The base of a laboratory furnace holds mains wiring above a sheet steel floor. Two hand holes in that floor let a fitter reach the nuts of buttons and cable glands. Each needs a cover, fitted from below.

Measured from the hole's centre:

- The hole is 200 mm wide and 116 mm from front to rear.
- Pilot holes for 4.2 mm tapping screws lie 109 mm to either side, 50 mm before and behind the centre.
- A frame rail stands 77 mm in front, and the nearest cross rail 120 mm to one side. Both reach 30 mm below the floor.
- A post stands on that cross rail. The floor is cut out for it from 114 mm to the side, between 7 and 49 mm behind the centre.

The cover must come off only with a tool, and must be earthed through its screws, which have teeth under their heads. It carries nothing but itself. The air is dry, and the underside is out of sight. 80 covers a year.

This is a lid for a hand hole over mains wiring: it has to overlap the hole, clear the frame and make contact with its screws.

A flat plate does that. It is laser-cut from 1.21 mm galvanised sheet, 232 × 148 mm, which laps the floor by 16 mm all round, but for 14 mm at the post's cut-out. Its front edge then stops 3 mm short of the frame rail, and its side 4 mm short of the nearest cross rail.

The four 4.5 mm holes give the 4.2 mm screws a little play. They lie 9 mm outside the hole's edge and 7 mm inside the cover's, so the heads sit wholly on metal.

The zinc protects the sheet in dry air, so it needs no paint. The teeth under the screw heads bite straight into bare metal and earth the cover. The plate is the same either way round, and can't be fitted wrongly.

CAD program (CadQuery, mm):

```python
"""Floor cover."""

import cadquery as cq

SHELL_T = 1.21
CLEAR = {3: 3.4, 4: 4.5, 5: 5.5, 6: 6.6, 8: 9, 10: 11}


class HAND_HOLE:  # in the floor, under the buttons and the glands
    w = 200
    h = 116
    lap = (16, 16)
    screws = [(x, y) for x in (-109, 109) for y in (-50, 50)]


def plate(length, width, t, holes=(), radius=3):
    """A flat plate on z = 0; holes are pairs of places and diameter."""
    piece = (
        cq.Workplane("XY")
        .box(length, width, t, centered=(True, True, False))
        .edges("|Z")
        .fillet(radius)
    )
    for points, d in holes:
        piece = piece.cut(cq.Workplane("XY").pushPoints(points).circle(d / 2).extrude(t, both=True))
    return piece


cover = HAND_HOLE

result = plate(cover.w + 2 * cover.lap[0], cover.h + 2 * cover.lap[1], SHELL_T, [(cover.screws, CLEAR[4])])
```
